The handle of a pool robot swings on two journals, each lying in an open half bearing; we need the upper half, 100,000 a year. Zero is the middle of the bearing, on the journal's axis, where the lower half also ends. The journal is 12 mm in diameter and the bearing 10 mm long. Posts cored for 3.5 mm screws stand 12.5 mm to front and rear. Inboard, from 5.3 to 25.7 mm, the handle's foot passes through this level; it is 16 mm thick and swings 35 degrees each way about the axis. Higher up, the dome has a slot from 9 to 26.5 mm inboard, 42 mm to front and rear, and leaves or stones that fall through it mustn't reach the swinging weight below. Lifting the wet robot pulls the journal up with 45 N. It is flooded in use.

Two jobs share this piece: holding the journal down and roofing what lies beneath the slot. A plate 47 x 120 mm and 2.5 mm thick does the second. It reaches 18 mm past the slot at front and rear and about 15 mm past it inboard. A window 26 mm long lets the handle's foot through; at full swing the foot still clears it by 1.5 mm at the plate's upper face. With the foot upright, 5 mm stays open at front and rear, so small gravel can still get in.

Over the journal the plate rises into an arch, also 2.5 mm thick, with a 12.3 mm bore so that the flooded bearing runs free. Treated as a flat strip between its screws, with 45 N in the middle, the arch would see 27 MPa. ABS yields at about 40, and the curve helps further. The part draws straight up from a two-plate mould, and two screws fix it.

The model, in build123d:

```python
"""Bearing cap."""

import math
from build123d import *

WALL = 2.5
DRAFT = 1.0
FOOT_X = (83.3, 99.3)
HEAD_Y = 8
JOURNAL_D, CAP_X, CAP_Y, ROOF_SIZE = 12, 109, 12.5, (47, 120)
WHEEL_R = 45
CUT = Mode.SUBTRACT


def lean(height, angle=DRAFT):
    return height * math.tan(math.radians(angle))


def spun(profile, at=(0, 0, 0)):
    """A round solid about Z from its (radius, height) corners."""
    face = Face(Wire.make_polygon([(r, 0, z) for r, z in profile]))
    return Solid.revolve(face, 360, Axis.Z).translate(at)


def oblong(x, y, z, r=0.0):
    """A level rectangle from x[0] to x[1] and y[0] to y[1], with round corners."""
    wire = Wire.make_polygon([(x[0], y[0], z), (x[1], y[0], z), (x[1], y[1], z), (x[0], y[1], z)])
    return Face(wire).fillet_2d(r, wire.vertices()).outer_wire() if r else wire


def pad(x, y, z0, z1, r=0.0, draft=DRAFT):
    """A block with its full size at z0 that narrows toward z1."""
    t = lean(abs(z1 - z0), draft)
    return Solid.make_loft([oblong(x, y, z0, r), oblong((x[0] + t, x[1] - t), (y[0] + t, y[1] - t), z1, r and r - t)], ruled=True)


def pm(half, middle=0.0):
    return middle - half, middle + half


def about_x(profile, z=WHEEL_R):
    """A round solid about a line along X at height z, from its (x, radius) corners."""
    return spun([(r, x) for x, r in profile]).rotate(Axis.Y, 90).translate((0, 0, z))


def barrel(r, x0, x1, z=WHEEL_R, draft=0.0):
    return about_x([(x0, 0), (x0, r), (x1, r - lean(abs(x1 - x0), draft)), (x1, 0)], z)


r = JOURNAL_D / 2 + 0.15
with BuildPart() as p:
    with BuildSketch():
        with Locations((5, 0)):
            RectangleRounded(*ROOF_SIZE, 8, align=(Align.MAX, Align.CENTER))
        with Locations((-5, 0)):
            Rectangle(CAP_X - FOOT_X[0] - 4, 2 * HEAD_Y + 10, align=(Align.MAX, Align.CENTER), mode=CUT)
        with GridLocations(0, 2 * CAP_Y, 1, 2):
            Circle(1.95, mode=CUT)
    extrude(amount=WALL)
    add(barrel(r + WALL, -5, 5, 0) & pad(pm(5), pm(20), 0, 10))
    add(barrel(r, -5, 5, 0), mode=CUT)

result = p.part
```
